This is the visible outer skin over the padded part of a leather watch strap, one on each half. Lengths run from the spring bar along the strap's inner side.

The strap below is 2 mm thick, straight for 12 mm and then curved to a 19 mm inside radius. It is 21.8 mm wide at the bar and 19.8 mm from 38 mm on. A filler 10 mm wide and 1 mm thick lies on it from 7 to 36 mm. Edge seams run 1.85 mm inside the edges and must lie flat.

On one half the buckle holes begin at about 50 mm. On the other, a keeper loop with a 6.0 mm high opening slides over the padding, with the strap's 2 mm tail also inside it; it must not catch on an end of your part. Worn daily, rubbed by cuffs, often damp. 40,000 a year.

Thin leather takes a pressed shape and keeps it, so the face is 0.5 mm leather, hot-pressed over a last shaped like the pad. Pulling a flat skin over the filler at the bench would leave creases beside the seams.

It swells to 1.7 mm above the strap at the centre line and comes down to the strap towards each edge, so the seams lie flat. Strap, pad and tail add up to 2 + 1.7 + 2 = 5.7 mm, which passes the 6.0 mm loop except over the folded end near the watch, where the strap is one ply thicker.

Lengthwise it covers 46 mm, short of the first buckle hole; along its own curve that is about 50 mm. The pad rises and falls over 7 mm at either end. Over the last 4 mm the face itself thins from 0.5 to 0.05 mm, so no edge stands up for the loop to catch. It is skived to this on the flesh side before it is pressed: the press alone can't squeeze leather to a tenth of its thickness, and would leave a step. Its sides follow the strap's taper.

CAD program (CadQuery, mm):

```python
"""Strap face."""

from math import asin, cos, degrees, radians, sin
import cadquery as cq

PLAY = 0.05
BAR_Y = 22.9
PLY, FACE_T, EYE_W, TAIL_W, TAPER_X, CLIMB, LEAD, LOOP_R = 1, 0.5, 21.8, 19.8, 32, 46, 12, 19
PAD_FROM = 0.5
PAD_TO = 44
PAD_RAMP = 7
MARGIN = 1.85
FACE_L = 46
SKIVE = 4
TO_BUCKLE = 12
LOOP_Y = BAR_Y + LEAD * sin(radians(CLIMB)) - LOOP_R * cos(radians(CLIMB))
LAP = 2 * PLY + PLAY  # the long half lies on the short one
SKEW = degrees(asin(LAP / (2 * LOOP_Y)))
SHORT = [(LEAD, 0), (LOOP_R, 90 + CLIMB + SKEW), (TO_BUCKLE, 0)]
START = cq.Location((0, 0, 0), (0, 1, 0), -CLIMB)


def advance(pose, size, angle):
    if angle:
        return pose * cq.Location((0, 0, -size), (0, 1, 0), angle) * cq.Location((0, 0, size))
    return pose * cq.Location((size, 0, 0))


def run_length(runs, height=0):
    return sum(radians(angle) * (size + height) if angle else size for size, angle in runs)


def station(runs, s, height=0, pose=START):
    """The place on the path that lies s along a line at this height over it: x ahead, z outward."""
    for size, angle in runs:
        if s <= (length := run_length([(size, angle)], height)):
            return advance(pose, size, angle * s / length) if angle else advance(pose, s, 0)
        pose, s = advance(pose, size, angle), s - length
    return advance(pose, s, 0)


def half_width(x):
    return (EYE_W - (EYE_W - TAIL_W) * min(max(x / TAPER_X, 0), 1)) / 2


def face_thickness(s):
    return FACE_T * min(max(min(s, FACE_L - s) / SKIVE, 0.1), 1)


sections = []
for s in range(0, FACE_L + 1, 2):
    place, t = station(SHORT, s), min(max(min(s - PAD_FROM, PAD_TO - s) / PAD_RAMP, 0), 1)
    x = (place * cq.Location((0, 0, 2 * PLY))).toTuple()[0][0]
    edge, rise = half_width(x), PLY * t * t * (3 - 2 * t)
    half = [(edge, 0), (edge - 1, 0)]
    half += [(share * (edge - MARGIN), h) for share, h in ((1, 0), (0.9, 0.25), (0.77, 0.7), (0.6, 1), (0.3, 1.15))]
    crown = half + [(0, 1.2)] + [(-y, h) for y, h in half[::-1]]
    lower, upper = [
        [(y, 2 * PLY + base + rise * h) for y, h in crown] for base in (0, face_thickness(s))
    ]
    section = (
        cq.Workplane(cq.Plane(place * cq.Location(cq.Plane.named("YZ"))))
        .spline(lower)
        .lineTo(*upper[-1])
        .spline(upper[::-1])
        .close()
    )
    sections.append(section.val())

result = cq.Workplane(obj=cq.Solid.makeLoft(sections))
```
